- Closes the open face of a magnet ring that drives a pump's propeller, so that water never reaches the magnets.
- Datum: the ring's open face, on its axis.
- The ring, in glass-filled PPS, is 29.4 mm across with a bore of 18.7 mm.
- Four magnets, 5 mm wide, lie flush between radii 10.4 and 13.4 mm. Midway between them are four curved hollows, from radius 10.6 to 13.4 mm, some 40 to 48° wide and 10 mm deep.
- It turns at 4200 rpm around a fixed neck 17.9 mm across. The nearest fixed part below lies 2.6 mm from the face.
- Treated water up to 40 °C, for the life of the pump.
- 30,000 a year.

Corroding magnets would swell and burst the ring, so the seal has to last. I bond a flat annulus over the whole face with the same epoxy that beds the magnets. A snap fit would leave a path for water. Epoxy holds poorly on PPS as moulded, so both faces are blasted with alumina grit and degreased first, the ring's before its magnets go in.

The magnets pull sideways through the neck, so the cap's thickness costs no torque. At 1 mm it can be moulded and still leaves 1.6 mm to the fixed part below.

At 4200 rpm it should sit true. Four plugs, 0.8 mm high, reach into the hollows with 0.05 mm of play all round, and centre it while the epoxy cures.

It is made of the ring's own material, PPS with 40 % glass. Both then grow alike in warm water, and the bond isn't sheared.

CAD program (CadQuery, mm):

```python
"""Ring cap. Bonded over its whole face with the epoxy that beds the magnets, it shuts them off from the water; four plugs centre it.
The origin lies on the ring's axis, 58 mm above its open face, which is at z = BAR_Z; the plugs point up."""

import math
import cadquery as cq

ON = "on"  # third word of a point that a smooth curve runs through
DRAFT = 0.7
GLUE = 0.1
POLES = 4
NECK_R = 8.8
BAR_Z = -58
DRUM_R = 14.7
RING_CAP = 1


def tan(degrees):
    return math.tan(math.radians(degrees))


def polar(r, degrees):
    return r * math.cos(math.radians(degrees)), r * math.sin(math.radians(degrees))


def grown(points, by):
    """The points of a closed counterclockwise outline, moved outward."""
    flat = [cq.Vector(p[0], p[1]) for p in points]
    out = []
    for k, p in enumerate(points):
        a = (flat[k] - flat[k - 1]).normalized()
        b = (flat[(k + 1) % len(flat)] - flat[k]).normalized()
        normal = cq.Vector(a.y + b.y, -a.x - b.x)
        reach = by / normal.Length if ON in p else by / (1 + a.dot(b))
        q = flat[k] + normal * reach
        out.append((q.x, q.y))
    return out


def hollow_outline(z, grow):
    """The outline of one of the ring's hollows between its magnets, at height z."""
    inner, outer = NECK_R + 1.8, DRUM_R - 1.3
    hollow = [polar(inner, -20), polar(outer, -24), (outer, 0, ON), polar(outer, 24), polar(inner, 20), (inner, 0, ON)]
    p = grown(hollow, grow)
    return (
        cq.Workplane("XY", origin=(0, 0, z))
        .moveTo(*p[1])
        .spline([p[2], p[3]], includeCurrent=True)
        .lineTo(*p[4])
        .spline([p[5], p[0]], includeCurrent=True)
        .close()
        .val()
    )


def ring_plug(start, end, grow):
    """A hollow's shape drawn a little smaller, narrowing by the draft."""
    first = hollow_outline(start, grow)
    last = hollow_outline(end, grow - (end - start) * tan(DRAFT))
    return cq.Workplane(obj=cq.Solid.makeLoft([first, last], True))


cap = (
    cq.Workplane("XY", origin=(0, 0, BAR_Z - RING_CAP))
    .circle(DRUM_R)
    .circle(NECK_R + 0.55)
    .extrude(RING_CAP)
)
plug = ring_plug(BAR_Z, BAR_Z + 0.8, -GLUE / 2)
for k in range(POLES):
    cap = cap.union(plug.rotate((0, 0, 0), (0, 0, 1), 180 / POLES + 360 * k / POLES))

result = cap
```
